A pipette's aiming joint swivels about an upright axis and is locked by a knob on top. This part is the shaft that turns in it and carries the tilting arm below. 200 a year.

Heights are along the swivel axis.

- Column: a 20° conical seat, 8 mm at its mouth (z = -18) and 6 mm at z = -12.3, then a plain 6 mm bore up to z = -11.2, which leaves the cone's end free, and a 4.1 mm hole up to z = 21.7.
- On top of that lies a 1.5 mm washer that must turn with the shaft. Its hole is a rectangle of 4.1 x 3.05 mm. A 1 mm spring washer follows.
- Knob: M3, bearing at z = 24.2, with 9 mm of thread. It pulls with about 470 N.
- Tilting arm: a 4.03 mm shank, 8 mm long, pressed in square to the axis at z = -21.75. Its shoulder bears 4.5 mm from the axis.
- 10 N at the pipette makes 0.92 N m about the axis, which must not slip at friction of 0.15.

The pull and the slim shank decide the material. At the thread's 2.3 mm relief, 470 N gives 470 / 4.15 = 113 MPa, so I take stainless 303, which also turns well. The shank is turned from a stout bar a length at a time, because 4 mm stock would bend away from the tool.

The cone does the holding: 0.15 x 470 x 3.5 / sin 10° = 1.4 N m, with more from the washer. Its angle is 20° so that it comes free when the knob is eased. The head's shoulder stays 0.3 mm below the column, so the cone always seats first.

The head is 9 mm across, and its side meets the arm's shoulder 4.5 mm from the axis. A reamed 4 mm cross hole takes the arm's press fit.

Two flats, 3 mm apart, run from z = 21.2 to 22.9. They key the washer, so a slip cannot unscrew the knob. The M3 thread ends at z = 31, which puts 6.8 mm in the knob.

The part in CadQuery (millimetres):

```python
"""Swivel spindle. The knob draws its cone into the column's foot."""

from math import radians, tan
import cadquery as cq

HEAD_CHAMFER = 0.6
RELIEF = 1.1  # behind a thread
SEAT_ANGLE = 20  # of the lapped cone that locks the swivel, side to side: just too blunt to stick
COLUMN_BOTTOM = -18
COLUMN_TOP = 15.5
JOINT_CAP_T = 4
JOINT_HUB_H = 2.2
SWIVEL_D, SWIVEL_HEAD_D, SWIVEL_HEAD_H, SWIVEL_TOP = 4, 9, 7.5, 31
SWIVEL_CONE, SWIVEL_FLATS, SWIVEL_THREAD, KEYED_WASHER_T, CONE_GAP = (8, 6, 6.8), 3, 3, 1.5, 0.3  # a seat: mouth, small end, depth
TILT_SHANK_D = 4
STEM_Z = COLUMN_BOTTOM - SWIVEL_HEAD_H / 2
HUB_TOP = COLUMN_TOP + JOINT_CAP_T + JOINT_HUB_H


def section(*corners):
    """The half section of a turned shape, through corners (diameter, z) or (diameter, z, chamfer)."""
    spots = [cq.Vector(c[0] / 2, c[1]) for c in corners]
    points = []
    for k, (corner, spot) in enumerate(zip(corners, spots)):
        beside = (spots[k - 1], spots[(k + 1) % len(spots)])
        points += [spot + (other - spot).normalized() * corner[2] for other in beside] if len(corner) > 2 else [spot]
    return cq.Workplane("XZ").polyline(points).close()


def cone_depth(seat):
    """The length of a locking cone, from its seat's mouth to its small end."""
    return (seat[0] - seat[1]) / 2 / tan(radians(SEAT_ANGLE / 2))


def cone_root(seat):
    """The diameter of a locking cone at its shoulder, just outside its seat."""
    return seat[0] + 2 * CONE_GAP * tan(radians(SEAT_ANGLE / 2))


FLATS_Z = (HUB_TOP - 0.5, HUB_TOP + KEYED_WASHER_T - 0.3)


def stud(flats, end):
    """The corners of the threaded end beyond a keyed washer."""
    root = SWIVEL_THREAD - 0.7
    return (SWIVEL_D, flats[1], 0.2), (root, flats[1]), (root, flats[1] + RELIEF), (SWIVEL_THREAD, flats[1] + RELIEF), (SWIVEL_THREAD, end, 0.4), (0, end)


bottom, shoulder, cone_end = COLUMN_BOTTOM - SWIVEL_HEAD_H, COLUMN_BOTTOM - CONE_GAP, COLUMN_BOTTOM + cone_depth(SWIVEL_CONE)
spindle = section(
    (0, bottom), (SWIVEL_HEAD_D, bottom, HEAD_CHAMFER), (SWIVEL_HEAD_D, shoulder, 0.2),
    (cone_root(SWIVEL_CONE), shoulder), (SWIVEL_CONE[1], cone_end, 0.2), (SWIVEL_D, cone_end), *stud(FLATS_Z, SWIVEL_TOP),
).revolve(360, (0, 0), (0, 1))

# flats for the keyed washer
flat_y = (SWIVEL_FLATS / 2 + SWIVEL_D) / 2
flats = (
    cq.Workplane("XY", origin=(0, 0, FLATS_Z[0]))
    .pushPoints([(0, -flat_y), (0, flat_y)])
    .rect(SWIVEL_D, SWIVEL_D - SWIVEL_FLATS / 2)
    .extrude(FLATS_Z[1] - FLATS_Z[0])
)

# reamed cross hole for the tilt shank
bore = cq.Workplane("XZ", origin=(0, 0, STEM_Z)).circle(TILT_SHANK_D / 2).extrude(SWIVEL_HEAD_D, both=True)

result = spindle.cut(flats).cut(bore)
```
